A steering servo's position sensor must follow the output gear without lost motion and without being pushed sideways, and this part joins the two. Heights are from the servo's underside: the gear's slot, 2 x 3.6 mm, opens downwards at 14.5 mm and is 2 mm deep, and the sensor's rotor slot, 1.4 x 3 mm, opens upwards at 10.25 mm, is also 2 mm deep, and lies at right angles to the first. In between, the part turns 60 degrees each way inside a fixed bore of 3.8 mm. The gear can float upwards by 0.2 mm, the axes can be slightly out of line, the only torque is the sensor's friction, and 30,000 are needed a year.

Lost motion here would become steering error, while the torque is tiny, so the fit matters more than strength. Acetal slides well and moulds cheaply at this volume.

A round shank, 3.4 mm across at its foot, turns clear of the fixed bore. Each end has a blade 1.8 mm long, set crosswise to the other. The blades are 0.4 mm shorter than their slots, so an offset between the axes is taken up by sliding and not by pushing the sensor.

Each blade is 0.1 mm thinner than its slot but has four small ribs that stand 0.1 mm over the slot's width. They crush on assembly and leave no play, even with some scatter in the moulding.

The shank rests on the rotor and ends 0.3 mm below the gear. The upper blade's tip stays 0.5 mm short of its slot's floor, which leaves room for the gate's remains.

CAD program (build123d, mm):

```python
"""Coupler. Crossed blades: the upper one in the output gear, the lower one in the sensor's rotor."""

from build123d import *

UPPER_SEAM = 11.1
WALL = 1.2
DRAFT = 0.6
EDGE = 0.1
DECK_Z = UPPER_SEAM - WALL  # underside of the deck, the case wall that the fixed bore passes through
BEARING_W = 3
LOWER_BEARING_Z = 11.3
RING_RELIEF = 0.2
KEY_W = 2
KEY_L = 3.6
KEY_Z = LOWER_BEARING_Z + BEARING_W + RING_RELIEF
POT_H = 3.6
POT_PILOT_H = 0.5
COUPLER_D = 3.4
COUPLER_END_PLAY = 0.3
BLADE_L = 1.8
BLADE_SLIDE = 0.4
ROTOR_SLOT_W, ROTOR_SLOT_L = 1.4, 3
CRUSH, CRUSH_RIB_D, CRUSH_RIB_PITCH = 0.1, 0.6, 1.5  # each blade is this much thinner than its slot, and its ribs this much thicker
POT_GAP = 0.15  # between the deck and the top of the sensor's body
POT_Z = DECK_Z - POT_GAP - POT_H
ROTOR_TOP = POT_Z + POT_H + POT_PILOT_H
UP = (Align.CENTER, Align.CENTER, Align.MIN)


def level(z):
    return Plane.XY.offset(z)


def blade(slot_l, slot_w, corner_r):
    """A blade along X, whose four ribs crush in its slot and leave no play."""
    with BuildPart(mode=Mode.PRIVATE) as part:
        with BuildSketch():
            RectangleRounded(slot_l - BLADE_SLIDE, slot_w - CRUSH, corner_r)
        extrude(amount=BLADE_L)
        chamfer(part.faces().sort_by(Axis.Z)[-1].edges(), 2 * EDGE)
        with GridLocations(CRUSH_RIB_PITCH, slot_w + CRUSH - CRUSH_RIB_D, 2, 2):
            Cylinder(CRUSH_RIB_D / 2, BLADE_L - 5 * EDGE, align=UP)
            with Locations((0, 0, BLADE_L - 5 * EDGE)):
                Cone(CRUSH_RIB_D / 2, EDGE, 3 * EDGE, align=UP)
    return part.part


top = KEY_Z - COUPLER_END_PLAY
with BuildPart() as coupler:
    with BuildSketch(level(ROTOR_TOP)):
        Circle(COUPLER_D / 2)
    extrude(amount=top - ROTOR_TOP, taper=DRAFT)
    with Locations((0, 0, top)):
        add(blade(KEY_L, KEY_W, KEY_W / 2 - CRUSH))
    with Locations(Location((0, 0, ROTOR_TOP), (180, 0, 90))):
        add(blade(ROTOR_SLOT_L, ROTOR_SLOT_W, CRUSH_RIB_D / 2))

result = coupler.part
```
